An emergency stop button has to sit at the front left corner of a patient table, just above the shroud. Design its holder.

From the table's middle, with heights above the deck: the button's axis is at x = -672, 16 mm up, and it faces the user at y = -345, in line with the shroud. It needs a 16 mm panel hole; its ring nut behind is 21 mm across, and its body reaches 34 mm back. The deck has two M4 press nuts at y = -322, at x = -642 and x = -624.

Space is tight: a beam of the sliding top passes 32 mm above the deck, and a fixed roller support begins at x = -694. Assume a slap of 100 N on the button. 150 a year.

An upright face for the button and a foot for the screws make a simple angle: 2 mm S235, laser-cut, folded once and powder coated.

The face is 30 mm high, which leaves 2 mm under the passing beam. The ring nut's lower edge is 16 - 10.5 = 5.5 mm above the deck. The foot and the inside of the bend take 4 mm, so the nut seats on the flat.

The holder runs from x = -687 to -615. That keeps 7 mm from the roller support and puts the screws beside the button's body, where a driver reaches them. The foot is 33 mm deep. The button's hole is 16.2 mm, the screws' are 4.5 mm.

A 100 N slap bends the fold with 100 x 15 = 1500 N mm. Over 72 mm of width that is 31 MPa.

The part in build123d (millimetres):

```python
"""Stop plate."""

from build123d import *

TIERS = {"lower": (1320, 610, 8, 268), "middle": (1360, 650, 190, 460), "upper": (1400, 690, 436, 737)}  # length, depth, from, to
FOOT_T = 8
FRAME_RAIL = (60, 40, 6)
PIVOT_Z = (FOOT_T + FRAME_RAIL[0] / 2, 684)
FRAME_Z = PIVOT_Z[1] + FRAME_RAIL[0] / 2  # top of the lift frame
TIE_BAR = (60, 20)
TABLE_DECK_T = 3
TABLE_DECK_Z = FRAME_Z + TIE_BAR[1] + TABLE_DECK_T
STOP_BUTTON = (-672, 753)
X, Y, Z = Vector(1, 0, 0), Vector(0, 1, 0), Vector(0, 0, 1)
CUT, FOOT = Mode.SUBTRACT, (Align.CENTER, Align.CENTER, Align.MIN)
CLEAR = {3: 3.4, 4: 4.5, 5: 5.5, 6: 6.6, 8: 9, 10: 11, 12: 12.5}


def on(point=(0, 0, 0), axis=Z, spin=0):
    """The place at a point whose z runs along the axis."""
    axis = Vector(axis).normalized()
    across = Y if abs(axis.X) > 0.99 else X - axis * axis.X
    return Plane(point, across, axis).location * Rot(0, 0, spin)


def at_z(z, points):
    return [(u, v, z) for u, v in points]


def shifted(points, by, closed):
    """The corners of a line of straights moved to its left, each with the way it turns (1 left, -1 right)."""
    ways = [(Vector(*b[:2]) - Vector(*a[:2])).normalized() for a, b in zip(points, points[1:] + points[:closed])]
    pairs = zip(ways[-1:] + ways, ways) if closed else zip(ways[:1] + ways, ways + ways[-1:])
    return [(Vector(*p[:2]) + Z.cross(a + b) * (by / (1 + a.dot(b))), (a.cross(b).Z > 1e-9) - (a.cross(b).Z < -1e-9)) for p, (a, b) in zip(points, pairs)]


def outline(points, inset=0):
    """A sketch from corners (u, v) or (u, v, radius); with an inset they run anticlockwise."""
    corners = shifted(points, inset, True)
    with BuildSketch() as sketch:
        Polygon(*[(p.X, p.Y) for p, _ in corners], align=None)
        for (p, turn), given in zip(corners, points):
            if len(given) > 2 and given[2] and given[2] - turn * inset > 0:
                fillet(sketch.vertices().sort_by_distance(p)[0], given[2] - turn * inset)
    return sketch.sketch


def folded(path, t, r):
    """The corners of a folded sheet's section: the path is one face, the metal lies to its left, r is the inner radius."""
    radii = [p[2] if len(p) > 2 else r for p in path]
    other = shifted(path, t, False)
    near = [(*p[:2], abs(turn) * (k + t * (turn > 0))) for p, k, (_, turn) in zip(path, radii, other)]
    far = [(p.X, p.Y, abs(turn) * (k + t * (turn < 0))) for k, (p, turn) in zip(radii, other)]
    return near + far[::-1]


def prism(points, span, plane=Plane.XY, mode=Mode.ADD, inset=0):
    """An outline on the plane, extruded over a span of the third coordinate."""
    way = plane.z_dir * sum(plane.z_dir)
    extrude(plane.offset(min(span) * sum(plane.z_dir)) * outline(points, inset), abs(span[1] - span[0]), dir=way, mode=mode)


def pegs(d, points, axis, length, mode=Mode.ADD):
    with Locations(*[on(p, axis) for p in points]):
        Cylinder(d / 2, length, align=FOOT, mode=mode)


def holes(d, points, axis, depth):
    pegs(d, points, axis, depth, CUT)


STOP_PLATE_SCREWS = [(-642, -322), (-624, -322)]

front = -TIERS["upper"][1] / 2
with BuildPart() as plate:
    prism(folded([(front, 30), (front, 0), (-312, 0)], 2, 2), (-687, -615), Plane.YZ)
    holes(16.2, [(STOP_BUTTON[0], front, STOP_BUTTON[1] - TABLE_DECK_Z)], Y, 2)
    holes(CLEAR[4], at_z(0, STOP_PLATE_SCREWS), Z, 2)

result = plate.part
```
